A column with an overhanging motor arm stands on an 8 mm aluminium cover, and its screws need something stiff underneath. The datum is the column's centre, y towards the rear. Two M8 screws rise from below into the column at x ±20, y 0. Two corner brackets in front are held by M6 screws from above at x ±20, y -47, which reach 10 mm below the cover. A cable gland, M20x1.5 with 6 mm of thread, sits at (0, -7), and an earth wire with an M4 screw at (45, -20). The cabinet's rear flange begins at y 14. The overhang puts 11 N m on the column's foot, tipping it forwards. It is hidden and dry in there; 60 a year.

Under an 8 mm aluminium cover this plate spreads the column's pull and supplies the threads that the cover is poor at holding. I choose S235 steel, 8 mm thick: the M6 screws use its full depth, and the gland engages with all four turns of its thread.

The outline is 120 x 72 mm. It ties column screws and bracket screws into one piece and ends 3 mm before the rear flange. If the column tips about its front edge, 20 mm from the M8 screws, they pull with 11,000 / 20 = 550 N together, a light load for this plate.

The M8 holes are plain, 9 mm, since those screws thread into the column. M6, M20 and M4 are tapped. The blank is laser-cut, its threads are drilled and tapped in a jig, and it is tumbled and zinc-plated, which also keeps the earth contact conductive.

The part in FreeCAD (millimetres):

```python
"""Backing plate.

The origin is 320 in front of the column's centre, level with the plate's underside; y points to the rear and z up to the cover.
"""

import FreeCAD as App
import Part
from FreeCAD import Vector

CLEAR = {3: 3.4, 4: 4.5, 5: 5.5, 6: 6.6, 8: 9.0}  # ISO 273
COLUMN_D = 40
COLUMN_Y = 320
COLUMN_CORES = (-20, 20)
COLUMN_FACE = COLUMN_Y - COLUMN_D / 2
GUSSET_HOLE = 27
COLUMN_SCREWS = [(x, COLUMN_Y) for x in COLUMN_CORES]
GUSSET_SCREWS = [(x, COLUMN_FACE - GUSSET_HOLE) for x in COLUMN_CORES]
BACKING_W, BACKING_L, BACKING_T, BACKING_Y, BOND_AT = 120, 72, 8, 295, (45, 300)
GLAND_D = 20
CABLE_Y = 313

plate = Part.makeBox(BACKING_W, BACKING_L, BACKING_T, Vector(-BACKING_W / 2, BACKING_Y - BACKING_L / 2, 0))
plate = plate.makeFillet(5, [e for e in plate.Edges if e.BoundBox.ZLength > BACKING_T / 2])

holes = []
for d, places in ((CLEAR[8], COLUMN_SCREWS), (GLAND_D, [(0, CABLE_Y)]), (6, GUSSET_SCREWS), (4, [BOND_AT])):
    for x, y in places:
        holes.append(Part.makeCylinder(d / 2, BACKING_T + 2, Vector(x, y, -1)))

result = plate.cut(holes)
Part.show(result)
```
